Each rotor of a 30.5 g toy quadcopter turns above a fixed lower ring and needs protection over it. Datum: the rotor's axis, with 0° toward the body, and z up from the ground; mm.

- Propeller: 30 across, blades between z 20 and 23.5, hub tip z 24.7. A flat hand or wall must not touch it, and air must pass.
- Lower ring: underside z 17.2, seats at z 19.5. Two slots at ±60°, radius 16.4 to 17.7, 3.9 wide. One hole at 180°, radius 14.5 to 16.65, 1.5 wide.
- Body: its roof stands at radius 18.25 at 0°, widening to 19.15 at ±39°.
- The next guard's axis is 43 away.
- It goes on and off from above by hand, without tools, and stays on in flight.
- Worst load: the drone falls 1 m onto one guard, 0.30 J.
- 800,000 a year; the mould may have one side core.

Polypropylene suits both demands: it flexes in a fall and lets the catches spring. At 800,000 a year it is injection moulded.

The ring is 34.3 mm inside and 37.8 mm outside. Toward the body it is pared to radius 18.05, which clears the roof by at least 0.2 mm, so the guard lifts straight out. Three spokes taper outward from 2.6 to 1.25 mm wide and meet 2.3 mm above the hub, tied by a small hoop. Three is few enough to let the air through.

Three posts carry the ring. Two end in tabs with 0.5 mm barbs, ramped both ways, so they snap in and pull out. The outer post carries a peg with a square barb that faces outward under the lower ring. A pull hooks it deeper. A finger that presses the post inward frees it, because the hole leaves 0.6 mm on that side. The peg's foot reaches in to radius 15.1, just outside the blade tips and below their level. The outward barb takes the mould's one side core, because the post above it blocks a straight draw.

The part in CadQuery (millimetres):

```python
"""Guard."""

import math
import cadquery as cq

SPOKES = 3
TAB_ANGLES, PEG_ANGLE = (60, -60), 180
DRAFT = 1.0
PLAY = 0.05
SLACK = 0.15  # under catches and round locating faces, more than the mouldings scatter
DECK_Z = 17.2
SOCKET_TOP = 19.5
SLOT_IN = 16.4
SLOT_OUT = 17.7
LUG_R = 15.3
PEG_IN, PEG_OUT, PEG_W = 15.1, 16.6, 1.4
GUARD_IN, GUARD_OUT, GUARD_Z, GUARD_TOP = 17.15, 18.9, 24.7, 26.5
GUARD_RIM, GUARD_SHOULDER = 17.6, 25.8
THIN_R, THIN_ARC = 18.05, 38  # the ring is pared down where it passes the shell, so it lifts straight out
GUARD_SPOKE = [(0, 2.6, 27.0, 1.6), (6, 2.3, 26.7, 1.45), (12, 1.7, 26.1, 1.3), (17.7, 1.25, 25.15, 1.15)]  # radius, width, underside, height
SPOKE_LAND = 0.7
HOOP_R, HOOP_T, HOOP_Z = 5.85, 0.9, 27.05
POST_W, POST_T, TAB_W, TAB_T = 5.5, 1.15, 3.6, 0.75
TAB_IN = SLOT_IN + PLAY
BARB = 0.5
CATCH_Z = DECK_Z - SLACK
NOSE_Z = DECK_Z - PLAY - BARB  # where a tab's 45 degree back ramp ends
TAB_TIP = CATCH_Z - 1.7


def lean(height, angle=DRAFT):
    """How far a drafted face moves over that height."""
    return height * math.tan(math.radians(angle))


def both_sides(half):
    """The corners of a symmetric outline, from those of its right half."""
    return [*half, *[(-x, y) for x, y in reversed(half) if x]]


def about_z(body, angle):
    return body.rotate((0, 0, 0), (0, 0, 1), angle)


def post_inside(z):
    """Radius of the guard's inner face, which leans out from the catch up to the rim."""
    return TAB_IN + (GUARD_IN - TAB_IN) * (z - DECK_Z + PLAY) / (GUARD_TOP - DECK_Z + PLAY)


def post_blank(tab):
    """What is kept of the ring's skirt on +X: a post that stands on the lower ring; with tab, it runs on through the slot."""
    foot_w, tip_w = POST_W / 2 - lean(GUARD_Z - SOCKET_TOP), TAB_W / 2 - lean(SOCKET_TOP - TAB_TIP)
    half = [(POST_W / 2, GUARD_Z), (foot_w, SOCKET_TOP)]
    if tab:
        half += [(TAB_W / 2, SOCKET_TOP), (tip_w, TAB_TIP)]
    return cq.Workplane("YZ", origin=(LUG_R, 0, 0)).polyline(both_sides(half)).close().extrude(GUARD_OUT - LUG_R)


def peg_foot():
    """The peg, on a gusset that reaches in from the outer post under the blades.

    Its barb faces outward under the lower ring, so a pull hooks it deeper; a finger on the post swings it free.
    """
    foot = (
        cq.Workplane("XZ")
        .polyline([(PEG_IN, TAB_TIP), (PEG_OUT - BARB / 2, TAB_TIP), (PEG_OUT + BARB, CATCH_Z - 0.3), (PEG_OUT + BARB, CATCH_Z), (PEG_OUT, CATCH_Z), (PEG_OUT, SOCKET_TOP),
                   (GUARD_IN, SOCKET_TOP), (GUARD_IN, SOCKET_TOP + 2.4), (PEG_IN, SOCKET_TOP)])
        .close()
        .extrude(PEG_W / 2, both=True)
    )
    # round toward the rotor, square behind
    half = PEG_W / 2
    plan = (
        cq.Workplane("XY", origin=(0, 0, TAB_TIP))
        .moveTo(PEG_IN + half, -half)
        .lineTo(GUARD_OUT, -half)
        .lineTo(GUARD_OUT, half)
        .lineTo(PEG_IN + half, half)
        .threePointArc((PEG_IN, 0), (PEG_IN + half, -half))
        .close()
        .extrude(GUARD_Z - TAB_TIP)
    )
    return foot.intersect(plan)


def guard_spoke():
    sections = [
        cq.Workplane("YZ", origin=(x, 0, 0))
        .moveTo(width / 2, z + SPOKE_LAND)
        .lineTo(width / 2, z)
        .lineTo(-width / 2, z)
        .lineTo(-width / 2, z + SPOKE_LAND)
        .threePointArc((0, z + height), (width / 2, z + SPOKE_LAND))
        .close()
        .val()
        for x, width, z, height in GUARD_SPOKE
    ]
    spoke = cq.Workplane(obj=cq.Solid.makeLoft(sections))
    # mitred to meet its neighbours in a point
    mitre = (
        cq.Workplane("XY")
        .polyline([(0, 0), (GUARD_OUT, -GUARD_OUT * math.sqrt(3)), (GUARD_OUT, GUARD_OUT * math.sqrt(3))])
        .close()
        .extrude(2 * GUARD_TOP)
    )
    return spoke.intersect(mitre)


def make_guard():
    # the ring, with a skirt of which three posts are left; the barb is ramped both ways, and post and ring spring about the slot's mouth to let it pass
    guard = (
        cq.Workplane("XZ")
        .polyline([(GUARD_RIM, GUARD_TOP), (GUARD_IN, GUARD_TOP), (TAB_IN, DECK_Z - PLAY), (TAB_IN - BARB, NOSE_Z), (TAB_IN - BARB, NOSE_Z - 0.2),
                   (TAB_IN + 0.1, TAB_TIP), (TAB_IN + TAB_T - 0.1, TAB_TIP), (TAB_IN + TAB_T, CATCH_Z), (SLOT_OUT - PLAY, SOCKET_TOP),
                   (post_inside(GUARD_Z) + POST_T, GUARD_Z), (GUARD_OUT, GUARD_SHOULDER - 0.5), (GUARD_OUT, GUARD_SHOULDER)])
        .sagittaArc((GUARD_RIM, GUARD_TOP), -0.1)
        .close()
        .revolve(360, (0, 0, 0), (0, 1, 0))
    )
    kept = cq.Workplane("XY", origin=(0, 0, GUARD_Z)).circle(GUARD_OUT + 1).extrude(GUARD_TOP)
    for angle in TAB_ANGLES:
        kept = kept.union(about_z(post_blank(tab=True), angle))
    kept = kept.union(about_z(post_blank(tab=False), PEG_ANGLE))
    guard = guard.intersect(kept)

    x, y = GUARD_OUT * math.cos(math.radians(THIN_ARC)), GUARD_OUT * math.sin(math.radians(THIN_ARC))
    guard = guard.cut(
        cq.Workplane("XY", origin=(0, 0, GUARD_Z))
        .moveTo(x, -y)
        .threePointArc((THIN_R, 0), (x, y))
        .lineTo(GUARD_OUT + 1, y)
        .lineTo(GUARD_OUT + 1, -y)
        .close()
        .extrude(GUARD_TOP - GUARD_Z)
    )

    spoke = guard_spoke()
    for i in range(SPOKES):
        guard = guard.union(about_z(spoke, i * 360 / SPOKES))

    half = HOOP_T / 2
    hoop = (
        cq.Workplane("XY", origin=(0, 0, HOOP_Z - half))
        .circle(HOOP_R + half)
        .circle(HOOP_R - half)
        .extrude(HOOP_T)
        .edges("%CIRCLE")
        .fillet(0.3)
    )
    return guard.union(hoop).union(about_z(peg_foot(), PEG_ANGLE))


result = make_guard()
```
